A floor robot charges by driving over two sprung dock contacts. It needs two identical contact faces on its underside, 200,000 a year in all.

- Place: on a flat plastic belly, 2.5 mm thick, 12 mm above the floor. The dock's contacts work between 11 and 13 mm.
- Openings in the belly, from the centre of each contact face: two slots, 1.1 mm long and 4.4 mm wide, centred 7.6 mm ahead and behind; and a 6 mm hole in the middle for a lead, which is soldered on before fitting.
- Inside, the belly's floor is flat for 9.8 mm ahead of each centre. There a cove of 1.25 mm radius begins, which rises into the front wall.
- The robot may stop 5 mm off in any direction.
- Current: 0.6 A at 19 V.
- The face is rubbed at every docking and gets wet from mopping. It has to stay conductive.
- It must not come loose, and assembly should need no extra fasteners.

Brass solders well, conducts well and folds without cracking, so I stamp the pad from 0.4 mm strip. Nickel plating keeps the face bright when it is rubbed and wet.

The face is 13 x 14 mm with rounded corners. A dock contact that lands 5 mm off centre still has 1.5 mm of metal beyond it. Lying on the belly, the face sits 11.6 mm above the floor, inside the contacts' range.

Two tabs, 4 mm wide, turn up at the ends and pass through the slots. Inside, they are folded outward onto the chassis floor, which clamps the pad to the 2.5 mm plastic without screw or glue. Both folds are 1.2 mm long beyond the bend and end 9.6 mm from the centre, on the flat floor. With 2.6 mm, the front tab would end 11 mm from the centre, so its last 1.2 mm would run into the cove and it couldn't lie flat. The inner radius of each bend equals the sheet's thickness, which brass takes easily.

The middle of the back stays plain for the soldered lead.

CAD program (build123d, mm):

```python
"""Charging pad. z = 0 is the belly's underside, 12 mm above the floor."""

from math import pi
from build123d import *

WALL = 2.5
DRAFT = 1.0
PAD_L = 16
PAD_W = 14
PAD_T = 0.4
PAD_TAB = 4


def rect(x0, x1, y0, y1, r=0):
    with BuildSketch() as s, Locations(((x0 + x1) / 2, (y0 + y1) / 2)):
        if r:
            RectangleRounded(abs(x1 - x0), abs(y1 - y0), r)
        else:
            Rectangle(abs(x1 - x0), abs(y1 - y0))
    return s.sketch


def rects(length, width, places, r=0):
    with BuildSketch() as s, Locations(*places):
        add(rect(-length / 2, length / 2, -width / 2, width / 2, r))
    return s.sketch


def discs(d, places=((0, 0),)):
    with BuildSketch() as s, Locations(*places):
        Circle(d / 2)
    return s.sketch


def level(shape, *heights):
    """The shape's edges that lie flat at these heights."""
    return [e for e in shape.edges() if any(all(abs((e @ t).Z - z) < 1e-3 for t in (0, 0.5, 1)) for z in heights)]


def drafted(sketch, z0, z1, angle=DRAFT, on=Plane.XY, root=0, end=0):
    """The sketch extruded from z0, where it has its size, narrowing toward z1. root: the radius of a cove round its foot; end: that of its far edges."""
    solids = []
    for face in sketch.faces():
        solid = Solid.extrude(face.moved(Pos(0, 0, z0)), (0, 0, z1 - z0))
        if angle:
            sides = [f for f in solid.faces() if abs(f.normal_at().Z) < 0.5]
            solid = solid.draft(sides, Plane((0, 0, z0), z_dir=(0, 0, z1 - z0)), angle)
        if end:
            solid = solid.fillet(end, level(solid, z1))
        if root:
            ground = Solid.extrude(Face.make_rect(1000, 1000, Plane.XY.offset(z0)), (0, 0, z0 - z1))
            solid = solid.fuse(ground)
            solid = solid.fillet(root, [e for e in level(solid, z0) if e.length < 999]).cut(ground).solid()
        solids.append(solid.moved(on.location))
    return Compound(solids)


def pad(sketch, z0, z1, angle=DRAFT, on=Plane.XY, **radii):
    add(drafted(sketch, z0, z1, angle, on, **radii))


SIDEWAYS = Plane.XZ  # sketch x along, sketch y up, z toward the left
PAD_FOLD = 1.2  # each tab is folded down on the chassis' floor, and ends short of the cove at the front wall


def pad_section(folded):
    """Half of the charging pad's section, from its middle outward."""
    end, t = PAD_L / 2, PAD_T
    ring = lambda x, z, x0, x1, z0, z1: (discs(4 * t, [(x, z)]) - discs(2 * t, [(x, z)])) & rect(x0, x1, z0, z1)
    s = rect(0, end - 2 * t, -t, 0) + ring(end - 2 * t, t, end - 2 * t, end, -t, t)
    if not folded:
        return s + rect(end - t, end, t, WALL - t + 1.5 * t * pi / 2 + PAD_FOLD)
    s += rect(end - t, end, t, WALL - t) + ring(end + t, WALL - t, end - t, end + t, WALL - t, WALL + t)
    return s + rect(end + t, end + t + PAD_FOLD, WALL, WALL + t)


folded = True

with BuildPart() as p:
    pad(pad_section(folded), -PAD_TAB / 2, PAD_TAB / 2, 0, SIDEWAYS)
    mirror(about=Plane.YZ)
    pad(rects(PAD_L - 3, PAD_W, [(0, 0)], 2), -PAD_T, 0, 0)

result = p.part
```
